This ring joins the two pressure tubes of a 200 m underwater vehicle, 50 a year; from its front seam at 0 its skin runs to 82 mm, and each Ø210 tube brings a Ø198 H8 socket, Ø200 over the first 15 mm, for two 190 x 3.55 O-rings, six M5 screws 11 mm from the seam and a 3 mm dowel at the bottom. From each end a tray of up to 13 kg stands out on four M5 at 91 mm radius, 30° above and below the horizontal, with its middle 216 mm away and no other support while the tube is off. At 41 mm sit a mast (foot 80 x 52 mm, 101.5 mm above the axis, Ø25 spigot 13 mm long, four M5 at ±25 and ±18 mm), two flush M12 fittings 11 mm high to starboard, 38 mm apart, one more in the keel between two M6 instrument points, and a 25 mm zinc anode.

The ring must seal two tubes, hold two trays and take a cluster of fittings, so I turn it from thick 6061-T6 and mill the seats afterwards. A spigot 40 mm long at each end carries both O-rings on the dry side of the screws, in grooves 2.8 mm deep that squeeze them 21 %.

The bore is Ø172, which leaves metal for blind threads from outside and in the end faces. A loaded tray pulls with 13 × 9.81 × 0.216 = 28 N m. Over the 91 mm between screw rows that is 300 N, shared by two M5.

So much metal is needed only near the screws. I recess the bore to Ø192 under each seam and mill three scallops out to 93 mm radius, two above and one to port. The bottom stays solid, which keeps the weight low. The M12 seats lie 12 mm below the skin, so the 11 mm heads end up flush, and the mast gets a milled flat.

CAD program (CadQuery, mm):

```python
"""Mast ring. Couples the two tubes, and carries the mast and both trays. Origin: its front seam."""

from math import cos, radians, sin
import cadquery as cq

PITCH = {3: 0.5, 4: 0.7, 5: 0.8, 6: 1, 8: 1.25, 10: 1.5, 12: 1.5, 16: 1.5, 24: 1.5}  # the M12, M16 and M24 ports are fine threads
PILOT_PITCHES = 2  # drilled beyond a blind thread
EDGE = 0.5  # broken edges and lead-ins
SLIDE_FIT = 0.04  # off the radius of a hull spigot or the diameter of a shaft
HULL_R = 105
RING_L = 82
SOCKET_R, SPIGOT_L = 99, 40
STEP_R = 100
STEP_L = 15
STEP_RAMP_L = 4
STEP_PLAY = 0.1
SPIGOT_R, SPIGOT_STEP_R = SOCKET_R - SLIDE_FIT, STEP_R - STEP_PLAY
LEAD_IN_L, LEAD_IN = 3, 0.8  # 15 degrees
HULL_GROOVE_R = 96.2
HULL_GROOVE_W = 4.8
HULL_GROOVES = (22, 30)
JOINT_SCREW_X, JOINT_ANGLES, JOINT_THREAD_L = 11, range(0, 360, 60), 8.4
M5_THREAD_L = 11.4
DOWEL_D = 3
DOWEL_R = 102.5
DOWEL_ANGLE = 180
DOWEL_HOLE_L = 5.5
BULKHEAD_THREAD_L = 8.4
ANODE_POCKET_D = 26
RING_HARD_X, HARD_THREAD_L = 20, 10
MAST_PAD_Z = 101.5
FOOT_SCREWS = [(x, y) for x in (-25, 25) for y in (-18, 18)]
MAST_SPIGOT_D = 25
MAST_SPIGOT_L = 13
MAST_WAY_D = 10
PORT_X, PORT_SEAT_Y, PORT_RECESS_D = 19, 93, 26  # charge socket and magnetic key, flush to starboard
PORT_STEM_L = 16  # a third port, on the keel, is blanked for a payload's lead
RING_ANODE_Y, RING_ANODE_Z = 95, -30
RING_BORE_R, RING_RECESS_R, RING_RECESS = 86, 96, (-5, 6)  # a recess under each seam
SCALLOP_R, SCALLOP_W, SCALLOPS = 93, 24, ((23, 47), (73, 107), (313, 337))
PLATE_SCREW_R = 91
PLATE_ANGLES = (60, 120, 240, 300)


def radial(x, r, angles):
    """Places round the X axis whose Z points outward."""
    return [cq.Location((0, 0, 0), (1, 0, 0), a) * cq.Location((x, 0, r)) for a in angles]


def facing(x, way, spots):
    """Places on the cross-section at x, at (y, z), whose Z points aft (1) or forward (-1)."""
    return [cq.Location((x, y, z), (0, 1, 0), 90 * way) for y, z in spots]


def circle(r, angles):
    return [(-sin(radians(a)) * r, cos(radians(a)) * r) for a in angles]


def flat(z, spots, x=0):
    """Places on a level face, at (x, y)."""
    return [cq.Location((x + u, v, z)) for u, v in spots]


def tapped(body, places, d, depth):
    """Blind threads, with the pilot hole that runs on below them."""
    return (
        body.pushPoints(places)
        .hole(d, depth)
        .pushPoints(places)
        .hole(d - PITCH[d], depth + PILOT_PITCHES * PITCH[d])
    )


def groove(start, width, land_r, floor_r):
    return [(start, land_r), (start, floor_r), (start + width, floor_r), (start + width, land_r)]


def spigot(seam, way):
    """The outline of a hull spigot, from the skin to its tip."""
    points = [(-EDGE, HULL_R), (0, HULL_R - EDGE), (0, SPIGOT_STEP_R), (STEP_L, SPIGOT_STEP_R), (STEP_L + STEP_RAMP_L, SPIGOT_R)]
    for start in HULL_GROOVES:
        points += groove(start, HULL_GROOVE_W, SPIGOT_R, HULL_GROOVE_R)
    points += [(SPIGOT_L - LEAD_IN_L, SPIGOT_R), (SPIGOT_L, SPIGOT_R - LEAD_IN)]
    return [(seam + way * x, r) for x, r in points]


def joint_screws(seam, way, r):
    return radial(seam + way * JOINT_SCREW_X, r, JOINT_ANGLES)


def joint_dowel(seam, way):
    return facing(seam, way, circle(DOWEL_R, [DOWEL_ANGLE]))


BELLY = cq.Location((0, 0, 0), (1, 0, 0), 180)
RING_HARD_POINTS = [BELLY * place for place in flat(HULL_R, [(-RING_HARD_X, 0), (RING_HARD_X, 0)], RING_L / 2)]
KEEL_SEAT = BELLY * cq.Location((RING_L / 2, 0, PORT_SEAT_Y))
PORT_SEATS = [cq.Location((RING_L / 2 + side * PORT_X, PORT_SEAT_Y, 0), (1, 0, 0), -90) for side in (-1, 1)]
PLATE_SCREWS = circle(PLATE_SCREW_R, PLATE_ANGLES)
RING_ANODE_SEAT = cq.Location((RING_L / 2, RING_ANODE_Y, RING_ANODE_Z), (1, 0, 0), -90)

front, back = -SPIGOT_L, RING_L + SPIGOT_L


def scallops():
    """The pockets in the mast ring's bore, from end to end."""
    pockets = cq.Workplane("YZ", origin=(front, 0, 0))
    for start, end in SCALLOPS:
        angles = (start, (start + end) / 2, end)
        outer = circle(SCALLOP_R, angles)
        inner = circle(SCALLOP_R - SCALLOP_W, angles)
        pockets = (
            pockets.moveTo(*outer[0])
            .threePointArc(outer[1], outer[2])
            .tangentArcPoint(inner[2], relative=False)
            .threePointArc(inner[1], inner[0])
            .tangentArcPoint(outer[0], relative=False)
            .close()
        )
    return pockets.extrude(back - front)


recesses = [p for start in (RING_L - RING_RECESS[0], RING_RECESS[1]) for p in groove(start, RING_RECESS[0] - RING_RECESS[1], RING_BORE_R, RING_RECESS_R)]
ring = (
    cq.Workplane("XY")
    .polyline([*spigot(0, -1)[::-1], *spigot(RING_L, 1), (back, RING_BORE_R), *recesses, (front, RING_BORE_R)])
    .close()
    .revolve(360, (0, 0, 0), (1, 0, 0))
    .cut(scallops())
)

# mast pad, spigot socket and way
mast_seat = flat(MAST_PAD_Z, [(RING_L / 2, 0)])
ring = (
    ring.cut(
        cq.Workplane("XY", origin=(RING_L / 2, 0, MAST_PAD_Z))
        .box(RING_L + 2, HULL_R, 10, centered=(True, True, False))
    )
    .pushPoints(mast_seat)
    .cskHole(MAST_SPIGOT_D, MAST_SPIGOT_D + 2 * LEAD_IN, 90, MAST_SPIGOT_L)
    .pushPoints(mast_seat)
    .hole(MAST_WAY_D + 2, 25)
)
ring = tapped(ring, flat(MAST_PAD_Z, FOOT_SCREWS, RING_L / 2), 5, M5_THREAD_L)

# ports: recesses run outward from their seats, stems inward
seats = [*PORT_SEATS, KEEL_SEAT]
ring = (
    ring.pushPoints([seat * BELLY for seat in seats])
    .hole(PORT_RECESS_D, HULL_R - PORT_SEAT_Y)
    .pushPoints(seats)
    .hole(12, PORT_STEM_L)
)
ring = tapped(ring, RING_HARD_POINTS, 6, HARD_THREAD_L)

# anode pocket
ring = ring.pushPoints([RING_ANODE_SEAT * BELLY]).hole(ANODE_POCKET_D, 15)
ring = tapped(ring, [RING_ANODE_SEAT], 5, BULKHEAD_THREAD_L)

for seam, end, way in ((0, front, -1), (RING_L, back, 1)):
    ring = tapped(ring, joint_screws(seam, way, SPIGOT_STEP_R), 5, JOINT_THREAD_L)
    ring = ring.pushPoints(joint_dowel(seam, way)).hole(DOWEL_D, DOWEL_HOLE_L)
    ring = tapped(ring, facing(end, way, PLATE_SCREWS), 5, M5_THREAD_L)

result = ring
```
